Nine contact pins of a 12 V car relay need an insulating carrier that closes the open end of its metal housing. From the centre of the carrier's outer face, with z inwards, the pins stand at x = 9, 0 and -9 and y = 12, 2 and -12. Their seats are 3.5 mm thick and end at z = 3. Their collars, 0.8 mm thick, lie flush with the outer face: 4.7 mm wide at (0, -12) and 5.2 mm elsewhere. The housing is 32 x 35 mm outside with 2 mm corners and 0.6 mm walls. Its rim stands at z = 1.5, and two tabs 10.5 mm wide fold in by 2.8 mm at the middle of the 35 mm sides, between z = 0.1 and 0.7. Connecting strips 0.8 mm thick lie on the inner face; the three at y = -12 reach from y = -14.6 to -9.2 and must not turn. Plugs push and pull with 100 N in all, at up to 85 °C. The yearly need is 50,000.

Insulation, heat and 100 N of plug force point to a moulding in flame-retardant nylon with 30% glass. A 1.5 mm flange sits on the housing's rim and takes the push. Inside it, a spigot with 0.15 mm of play a side at its foot and a rim about 1.1 mm thick centres the part.

The tabs fold into notches 0.7 mm deep and take the pull. They support the floor 28 mm apart. With all 100 N in the middle, the thinnest section, 2 mm thick under a groove 9.5 mm from a support, carries 475 N mm and sees about 25 MPa.

The pins press into 3.48 mm holes, with recesses 0.3 mm wider than their collars. Grooves 1.2 mm wide and 1 mm deep between the pin groups lengthen the surface path that damp dirt could bridge. Straight across, each adds 2 mm. Round a groove's end the gain is less: 1.5 mm between neighbours at y = 12 and -12, and 0.6 mm between y = 2 and -12 in the outer columns. That leaves at least 5.3 mm between groups over the moulding. The weak spot is the metal housing: its tabs end 1.6 mm from the collars at (9, 2) and (-9, 2), so by way of the housing dirt need bridge only 3.2 mm between these two pins. At 12 V about 1.1 mm is enough even under damp, conductive dirt, so both paths will do. On the inner face, two ribs 0.8 mm high leave the three outer strips 0.1 mm of play on each side, which stops them turning while they are riveted and soldered.

CAD program (build123d, mm):

```python
"""Base."""

from build123d import *

ROOT_R = 0.4
CAN_W, CAN_H, CAN_R, CAN_T = 32, 35, 2, 0.6
TAB_W, TAB_REACH, TAB_SUNK = 10.5, 2.8, 0.1
FLANGE_T, BASE_T, RIM_TOP, RIM_T, PLAY = 1.5, 3, 5, 1.2, 0.15
COLUMNS, ROWS = (9, 0, -9), (12, 2, -12)
GROOVE_W, GROOVE_DEEP, GROOVE_L = 1.2, 1, 29
PIN_D = 4
COLLAR_STEP, COLLAR_T = 0.6, 0.8
SEAT_D, SEAT_HOLE = 3.5, 3.48  # the pin's seat is knurled; the connecting strip is riveted on its shoulder, metal to metal
THIN_AT = (COLUMNS[1], ROWS[2])
THICK_AT = [(x, y) for y in ROWS for x in COLUMNS if (x, y) != THIN_AT]
BOARD_Y = -12.8
STRIP_T = 0.8
LINK_W = 5.2
ARM_H = 3.6
EYE_PLAY = 0.1


def outline(corners):
    """A face from corners (x, y) or (x, y, radius)."""
    with BuildSketch(mode=Mode.PRIVATE) as face:
        Polygon(*[c[:2] for c in corners], align=None)
        for x, y, radius in (c for c in corners if len(c) == 3):
            fillet(face.vertices().sort_by_distance((x, y))[0], radius)
    return Face(face.face().outer_wire()) if face.face().normal_at().Z > 0 else -face.face()


EYE_LOW, ARM_TOP = ROWS[2] - LINK_W / 2, BOARD_Y + ARM_H

spigot_w, spigot_h = CAN_W - 2 * (CAN_T + PLAY), CAN_H - 2 * (CAN_T + PLAY)
with BuildPart() as base:
    with BuildSketch():
        RectangleRounded(CAN_W, CAN_H, CAN_R)
    extrude(amount=FLANGE_T)
    with BuildSketch(Plane.XY.offset(FLANGE_T)):  # spigot and its rim
        RectangleRounded(spigot_w, spigot_h, CAN_R - CAN_T)
    extrude(amount=RIM_TOP - FLANGE_T, taper=2)
    with BuildSketch(Plane.XY.offset(BASE_T)):
        RectangleRounded(spigot_w - 2 * RIM_T, spigot_h - 2 * RIM_T, 0.5)
    extrude(amount=RIM_TOP - BASE_T, mode=Mode.SUBTRACT)
    fillet(base.faces().filter_by(Plane.XY).sort_by(Axis.Z)[-2].edges(), ROOT_R)
    with BuildSketch(Plane.XZ):  # notches for the can's tabs
        inner, floor = CAN_W / 2 - TAB_REACH - 0.3, TAB_SUNK + CAN_T
        add(outline([(inner, 0), (CAN_W, 0), (CAN_W, FLANGE_T), (spigot_w / 2, FLANGE_T), (spigot_w / 2, floor, CAN_T), (inner, floor)]))
        mirror(about=Plane.YZ)
    extrude(amount=TAB_W / 2 + 0.25, both=True, mode=Mode.SUBTRACT)
    with BuildSketch():  # creepage grooves between the terminals
        with GridLocations(COLUMNS[0], 0, 2, 1):
            Rectangle(GROOVE_W, GROOVE_L)
        with Locations((0, (ROWS[1] + ROWS[2]) / 2)):
            Rectangle(2 * COLUMNS[0] + PIN_D, GROOVE_W)
    extrude(amount=GROOVE_DEEP, mode=Mode.SUBTRACT)
    with BuildSketch(Plane.XY.offset(BASE_T)):  # two ribs keep the three strips at y = -12 from turning
        with Locations((0, EYE_LOW - EYE_PLAY - RIM_T / 2), (0, ARM_TOP + EYE_PLAY + RIM_T / 2)):
            Rectangle(spigot_w - RIM_T, RIM_T)
    extrude(amount=STRIP_T)
    for places, d in ((THICK_AT, PIN_D), ([THIN_AT], SEAT_D)):
        with Locations(*[Pos(p) * Rot(180, 0, 0) for p in places]):
            CounterBoreHole(SEAT_HOLE / 2, d / 2 + COLLAR_STEP + PLAY, COLLAR_T)

result = base.part
```
